A trumpet's exchangeable bell and its removable bow meet in one fixed sleeve beside the valves. From the rear, the bow's 14.5 mm leg slides in 22 mm and ends there with a 13.6 mm bore. From the front, the bell screws in by an M17 x 0.75 plug, 7 mm long and with a 14.5 mm bore, until its shoulder meets the sleeve's front face, 54 mm from the rear one.

Two 10 mm braces, cupped to suit, are brazed on 24 and 49 mm from the rear face. They join the sleeve to valve casings 20 mm in diameter, whose axes pass 21.5 mm from its own. The worst load is 30 N sideways on the bell's rim, 327 mm ahead of the front face. The air passage should widen steadily; 1,200 are needed.

With a sliding fit at one end and a thread at the other, both true to one axis, this is lathe work: C360 brass, bored from both ends, threaded and silver plated with the fits masked.

The rear seat is 14.55 mm, a greased running fit for the bow's leg, and ends in a shoulder at 22 mm that stops it. From there the bore widens from 13.6 to 14.5 mm, so its ends match the bores on both sides. The thread's hole is 7.5 mm deep for a 7 mm plug, so the bell closes on the front face.

The outside is 18.5 mm, which leaves 2.25 mm to the casings for the braces. The wall round the thread is then 0.75 mm. If the whole rim load passes there, 30 x 327 / 178 mm³ = 55 MPa. The thread is for tightening by hand only. The rear end steps down to 16.3 mm.

The model, in CadQuery:

```python
"""Bell socket."""

import cadquery as cq

PLAY = 0.05  # on diameter, for the bow's sliding leg
SOCKET_D = 18.5
SOCKET_L = 54
BOW_LAP = 22
TAPER_D = 14.5
TAPER_BORE = 13.6
BELL_THREAD = 17
BELL_PLUG = 7
PLUG_BORE = 14.5
SOCKET = [(15.7, 0), (16.3, 0.3), (16.3, 2.5), (17.5, 2.5), (SOCKET_D, 3.2), (SOCKET_D, SOCKET_L)]
SOCKET_SEAT = [(TAPER_D + PLAY, 0), (TAPER_D + PLAY, BOW_LAP)]
SOCKET_BORE = [(TAPER_BORE, BOW_LAP), (PLUG_BORE, SOCKET_L - BELL_PLUG - 0.5)]


def section(outline):
    """The half section between an outline and the z axis."""
    points = [(0, outline[0][1]), *outline, (0, outline[-1][1])]
    return cq.Workplane("XZ").polyline([(d / 2, z) for d, z in points]).close()


def turned(outline, *hollows):
    piece = section(outline).revolve(360, (0, 0), (0, 1))
    for hollow in hollows:
        piece = piece.cut(section(hollow).revolve(360, (0, 0), (0, 1)))
    return piece


def hole(d, z0, z1):
    return [(d, z0), (d, z1)]


result = turned(SOCKET, SOCKET_SEAT, SOCKET_BORE, hole(BELL_THREAD, SOCKET_BORE[-1][1], SOCKET_L))
```
